The oil tank of a vacuum pump is filled, checked and drained at one end. This cover closes the tank there and holds the three fittings. In mm from the centre of its sealing face, seen from outside: x right, y up, z outward.

- Tank: opening 92 × 70, gasket 1 thick, four M6 × 30 screws at x ±55, y ±42 in threads 14 deep.
- Oil stands at y 10, at up to 84 °C and 0.5 bar over the air.
- Sight glass: G3/4 at x −41, y 10, sealing ring 27 × 32.
- Drain plug: G1/2 at x −45, y −22, sealing ring 21 × 26.
- Fill plug: G3/4, ring 27 × 32, seat centred at x 20, y 41, z 32 and facing 45° upward. Filling to the level must not spill.
- 1,200 covers are needed a year.

The pressure pushes outward with at most 0.05 × 110 × 70 = 385 N, about 96 N a screw, so the fittings decide the thickness. The cover is gravity die cast in A356, with the sealing face, seats and threads machined.

The sight glass and drain plug screw into a wall 10 mm thick. Behind it lies a hollow 110 mm wide, more than the tank's opening, because the sight glass's thread reaches to x −54 and must open into the oil.

The drain is 18.6 mm wide inside its thread, so its lower edge is at y −22 − 9.3 = −31.3, and only 3.7 mm of oil stays above the lower edge of the opening.

The filler leans 45° so that oil can be poured from above. The lowest point of its lip is 41 − 13.2 × sin 45° = 31.7 mm up, 22 mm over the oil. Its bore runs 37 mm down the slope into the hollow.

At the screws the cover is 17 mm thick, which leaves 30 − 17 − 1 = 12 mm in the tank's threads.

The part in CadQuery (millimetres):

```python
"""Service cover."""

import cadquery as cq


def corners(u, v, about=(0, 0)):
    return [(about[0] + i * u / 2, about[1] + j * v / 2) for i, j in ((1, 1), (-1, 1), (-1, -1), (1, -1))]


G12 = (20.96, 1.814)
G34 = (26.44, 1.814)
DIE_DRAFT = 2
SERVICE_W = 126
SERVICE_H = 100
SERVICE_L = 25
SERVICE_SCREWS = corners(110, 84)
SERVICE_T, SERVICE_WALL, SERVICE_BROW = 17, 10, 26
SERVICE_ROOM, SERVICE_ROOM_AT = (110, 59), (0, -5.5)
GLASS_AT, DRAIN_AT = (-41, 10), (-45, -22)
SERVICE_PORTS = [(GLASS_AT, G34, 33), (DRAIN_AT, G12, 27)]  # place, thread, seat of the sealing ring
FILL_AT, FILL_TILT, FILL_W, FILL_TAP, FILL_DEPTH = (20, 41, 32), 45, 40, 18, 37  # looks upward, its lip 22 above the oil


def hole(plane, d, depth):
    return cq.Workplane(plane).circle(d / 2).extrude(-depth)


def pad(z, at, w, h, r, length, draft=0):
    """A block with round corners that rises from height z."""
    profile = cq.Sketch().rect(w, h).vertices().fillet(r)
    return cq.Workplane("XY").placeSketch(profile).extrude(length, taper=draft).translate((*at, z))


FILL = cq.Plane(cq.Location(FILL_AT, (-FILL_TILT, 0, 0)))


def service_cover_body():
    x, y, z = FILL_AT
    body = pad(0, (0, 0), SERVICE_W, SERVICE_H, 8, SERVICE_L + 1, DIE_DRAFT)
    # the brow slopes down to the flange
    body = body.cut(
        cq.Workplane("YZ")
        .polyline([
            (SERVICE_BROW - 3, SERVICE_L + 3),
            (SERVICE_BROW + SERVICE_L - SERVICE_T, SERVICE_T),
            (SERVICE_H, SERVICE_T),
            (SERVICE_H, SERVICE_L + 3),
        ])
        .close()
        .extrude(SERVICE_W, both=True)
    )
    for u, v in SERVICE_SCREWS[2:]:  # pockets of the lower screws
        body = body.cut(pad(SERVICE_T, (u * 1.2, v * 1.2), 36, 30, 6.5, SERVICE_L, -DIE_DRAFT))
    # the filler's boss
    boss = pad(0, (x, y - 8), FILL_W + 2, FILL_W + 4, 6, z + 12, DIE_DRAFT).cut(
        cq.Workplane(FILL).box(2 * FILL_W, 2 * FILL_W, FILL_W, centered=(True, True, False))
    )
    room = (
        pad(0, SERVICE_ROOM_AT, *SERVICE_ROOM, 12, SERVICE_L - SERVICE_WALL, DIE_DRAFT)
        .faces(">Z")
        .edges()
        .fillet(2)
    )
    return body.union(boss).cut(room)


cover = service_cover_body()
for at, thread, seat in SERVICE_PORTS:
    port = cq.Plane(origin=(*at, SERVICE_L))
    cover = cover.cut(cq.Workplane(port).circle(seat / 2).extrude(2))
    cover = cover.cut(hole(port, thread[0], SERVICE_WALL + 4))
cover = cover.cut(hole(FILL, G34[0], FILL_TAP))
cover = cover.cut(hole(FILL, round(G34[0] - G34[1], 1), FILL_DEPTH))
for at in SERVICE_SCREWS:
    cover = cover.cut(hole(cq.Plane(origin=(*at, SERVICE_T)), 6.6, SERVICE_T))

result = cover
```
